We need the iron layer of a small servo motor's stator. 52 layers of the same outline make a stack 18.2 mm long, and they must leave production as one block, 1,040,000 layers a year.

All sizes are from the motor's axis, with a tooth at 0°:
- Outside: an aluminium housing with a 35.00 mm bore, which takes the stack's heat and torque.
- Inside: an eight-pole rotor, 18.0 mm across, with an air gap of 0.3 mm.
- Twelve coils, one round each tooth, lie between radius 10.5 and 15 mm. A needle 1 mm wide winds them from the bore, past insulating paper of 0.13 mm on both sides of each slot's opening.
- An insulator at each end has three pegs of 1.2 mm at radius 16.1 mm, at 0, 120 and 240°.

Each tooth carries about 3.9 mWb per metre of stack. The field alternates at up to 333 Hz, and the iron runs at about 120 °C.

A million layers a year, delivered as a block, means a progressive die that stacks as it blanks. Silicon steel strip of 0.35 mm, bought with its insulating varnish, keeps the losses at 333 Hz low.

The teeth are 2.5 mm wide, so 3.9 mWb/m gives about 1.55 T. Behind the slots the ring is 1.7 mm at its thinnest, enough for the roughly half of a tooth's flux that turns each way. The slots open by 1.6 mm: less two papers, 1.34 mm is left for the 1 mm needle.

Six pegs of 1.2 mm are half-sheared 0.2 mm out of the sheet and grip the next one by 0.02 mm. They sit on tooth centrelines at the root, where the iron is widest. Three 1.3 mm holes take the insulators' pegs. The outside is 34.92 mm, which leaves 0.04 mm a side for a heat-conducting adhesive.

If every layer had pegs, each block would lock onto its neighbour in the die as well, and the blocks wouldn't part. So one layer in 52, the end layer toward which the pegs point, has six 1.2 mm holes right through it in place of its pegs. The pegs of the layer before it grip in these holes and, at 0.2 mm, end inside its 0.35 mm, so nothing reaches into the next block. The die has punches for the six holes that act on every 52nd layer only. The program builds this layer as `end_sheet`; its result is the layer with pegs, of which a block has 51.

The model, in build123d:

```python
"""Stator lamination. One piece with open slots. Six half-sheared pegs lock it into the next sheet."""

from math import cos, radians, sin
from build123d import *

BOND = 0.08
SLOTS = 12
SHEET_T = 0.35
STATOR_D = 35
STATOR_BORE = 18.6
SLOT_ANGLE = 360 / SLOTS
TOOTH_ANGLES = [k * SLOT_ANGLE for k in range(SLOTS)]
TOOTH_W, SLOT_OPENING, TIP_R, SHOE_R, YOKE_R, SLOT_R = 2.5, 1.6, 9.9, 10.3, 15.2, 0.25
INTERLOCK_R, INTERLOCK_D, INTERLOCK_H, INTERLOCK_GRIP, PEG_R, PEG_HOLE_D = 15.4, 1.2, 0.2, 0.02, 16.1, 1.3
INTERLOCK_ANGLES, PEG_ANGLES = TOOTH_ANGLES[1::2], TOOTH_ANGLES[::4]


def polar(r, angle):
    return r * cos(radians(angle)), r * sin(radians(angle))


def ring_of(r, angles):
    return [polar(r, a) for a in angles]


def beside_tooth(r, aside):
    """A point beside a tooth, for a sketch of the slot that lies on X."""
    return Vector(r, -aside).rotate(Axis.Z, SLOT_ANGLE / 2)


def slot_outline(inset=0, mouth_r=STATOR_BORE / 2 - 1):
    """A slot with its opening to the bore, or the room inset inside it."""
    side = [Vector(mouth_r - inset, SLOT_OPENING / 2), Vector(TIP_R, SLOT_OPENING / 2), beside_tooth(SHOE_R, TOOTH_W / 2), beside_tooth(YOKE_R, TOOTH_W / 2)]
    with BuildSketch() as slot:
        Polygon(*[(p.X, -p.Y) for p in side], (YOKE_R / cos(radians(SLOT_ANGLE / 2)), 0), *side[::-1], align=None)
        fillet(slot.vertices().group_by(Axis.X)[-2], SLOT_R)
        if inset:
            offset(amount=-inset, kind=Kind.INTERSECTION)
    return slot.sketch


def slotted_ring(bore, outside):
    with BuildSketch() as ring:
        Circle(outside / 2)
        Circle(bore / 2, mode=Mode.SUBTRACT)
        with PolarLocations(0, SLOTS, SLOT_ANGLE / 2):
            add(slot_outline(), mode=Mode.SUBTRACT)
    return ring.sketch


with BuildPart() as sheet:
    extrude(slotted_ring(STATOR_BORE, STATOR_D - BOND), SHEET_T)
    with Locations(ring_of(PEG_R, PEG_ANGLES)):
        Hole(PEG_HOLE_D / 2)
    for z, d, mode in ((SHEET_T, INTERLOCK_D + INTERLOCK_GRIP, Mode.ADD), (0, INTERLOCK_D, Mode.SUBTRACT)):
        with BuildSketch(Plane.XY.offset(z)):
            with Locations(ring_of(INTERLOCK_R, INTERLOCK_ANGLES)):
                Circle(d / 2)
        extrude(amount=INTERLOCK_H, mode=mode)

# The end layer toward which the pegs point, one in 52: holes in place of pegs, so that the blocks part in the die
with BuildPart() as end_sheet:
    extrude(slotted_ring(STATOR_BORE, STATOR_D - BOND), SHEET_T)
    with Locations(ring_of(PEG_R, PEG_ANGLES)):
        Hole(PEG_HOLE_D / 2)
    with Locations(ring_of(INTERLOCK_R, INTERLOCK_ANGLES)):
        Hole(INTERLOCK_D / 2)

result = sheet.part  # the other 51
```
